In the hand-held head of a vacuum lifter, a square air duct leads to a larger valve box. This part joins them and carries the valve's seat.

Datum: the valve's axis, level.
- Behind: aluminium duct, 63.5 mm square, 3 mm wall, centred on the axis.
- In front: aluminium box, 88.9 wide × 101.6 high, 3 mm wall, corner radius 6, centred 14.75 mm below the axis. Nothing may project beyond it.
- Seat: a brass ring with a 55.8 mm spigot, up to 9 mm long, glued in.
- Two long M5 screws from the box's far end finish here, 36 mm either side of the axis and 14.75 mm below it.
- Airtight at 55 kPa vacuum.
- The operator may lean on the handle with 300 N, 225 mm ahead.
- 40 a year.

The duct and the box do not line up at the bottom: their outer walls are 34 mm apart there, and the plate must carry the operator's weight across that step. 300 N at 225 mm is 68 Nm, or 670 N at the box's lower edge. Over 34 mm, 9.53 mm of plate sees about 17 MPa. A plate as thin as the 3 mm tubes would see some 170 MPa, too much for 6061 softened by welding.

So it is laser-cut from 9.53 mm aluminium, which welds to both tubes. The outline follows the box exactly. The 56 mm hole gives the seat's spigot 0.1 mm all round for adhesive. Laser and welding cannot be relied on to keep that gap, so the hole is cut at 54 mm and bored to size after welding. The thickness holds the spigot's full length.

The M5 holes fall outside the duct and inside the box, so they cannot leak into the vacuum. They have nearly two diameters of thread. Their edges lie only 1.75 mm from the duct's wall, where its weld runs, so the laser leaves them out: they are drilled and tapped after welding, when distortion is over, with long tools through the open box. A 3 mm fillet keeps 1.75 mm of its leg beside them, enough to stay airtight.

CAD program (CadQuery, mm):

```python
"""Valve plate. x runs across, y up and z ahead, from duct to box; the valve's axis lies at y = 43.75."""

import cadquery as cq

BOTH = (-1, 1)


def box_tube(w, h, wall, r=None):
    return {"type": "box", "w": w, "h": h, "wall": wall, "r": r or 2 * wall}


RIM_T = 12
DUCT = box_tube(63.5, 63.5, 3)
SEAT_T = 9.53
VALVE_Z = RIM_T + DUCT["h"] / 2
VALVE_BOX = box_tube(88.9, 101.6, 3)
BOX_Z = 29
SEAT_HOLE = 56
GRILLE_SCREWS = [(s * 36, BOX_Z) for s in BOTH]
GRILLE_THREAD = 5

plate = (
    cq.Workplane("XY")
    .center(0, BOX_Z)
    .rect(VALVE_BOX["w"], VALVE_BOX["h"])
    .extrude(SEAT_T)
    .edges("|Z")
    .fillet(VALVE_BOX["r"])
    .faces(">Z")
    .workplane(origin=(0, 0, SEAT_T))
    .pushPoints([(0, VALVE_Z)])
    .hole(SEAT_HOLE)
    .pushPoints(GRILLE_SCREWS)
    .hole(GRILLE_THREAD)
)

result = plate
```
